In a kart's brake pedal, this piece joins the pivot sleeve to the bar that the foot presses. Sleeve and bar are both steel tubes of 20 mm diameter, parallel, with their axes 105 mm apart. The foot pushes with up to 200 N, square to the line between them. It may push anywhere on the bar, which reaches 88 mm to one side of this piece and 8 mm to the other. Muddy shoes keep the pedal wet. One goes into each of 2,000 karts a year.

The foot bar is held near one end, so the push twists this piece as well as bending it. A flat plate deals with both and needs only laser cutting.

I use 5 mm S355. The worst twist is 200 N at 88 mm, or 17.6 N m. In a strip 32 mm wide that gives 3 × 17,600 / (32 × 5²) = 66 MPa in shear, against roughly 200 at yield. Bending is milder: 200 × 105 = 21 N m gives 33 MPa across the sleeve's hole.

The width comes from the tubes. With rounded ends of 16 mm radius, nearly 6 mm of plate remains round each hole, enough to lay a weld on. The holes are 20.3 mm, so the tubes slide through and still stand nearly square for welding. The edges are tumbled smooth before welding, and the finished pedal is powder coated.

The model, in FreeCAD:

```python
"""Pedal arm."""

import FreeCAD as App
import Part
from FreeCAD import Vector

PLATE_T = 5
PEDAL_TUBE = 20
PEDAL_H = 105
PEDAL_HUB_R = 16

outline = Part.Wire([
    Part.LineSegment(Vector(0, -PEDAL_HUB_R, 0), Vector(PEDAL_H, -PEDAL_HUB_R, 0)).toShape(),
    Part.Arc(
        Vector(PEDAL_H, -PEDAL_HUB_R, 0),
        Vector(PEDAL_H + PEDAL_HUB_R, 0, 0),
        Vector(PEDAL_H, PEDAL_HUB_R, 0),
    ).toShape(),
    Part.LineSegment(Vector(PEDAL_H, PEDAL_HUB_R, 0), Vector(0, PEDAL_HUB_R, 0)).toShape(),
    Part.Arc(
        Vector(0, PEDAL_HUB_R, 0),
        Vector(-PEDAL_HUB_R, 0, 0),
        Vector(0, -PEDAL_HUB_R, 0),
    ).toShape(),
])
arm = Part.Face(outline).extrude(Vector(0, 0, PLATE_T))

for x in (0, PEDAL_H):
    hole = Part.makeCylinder((PEDAL_TUBE + 0.3) / 2, PLATE_T + 2, Vector(x, 0, -1))
    arm = arm.cut(hole)

result = arm
Part.show(result)
```
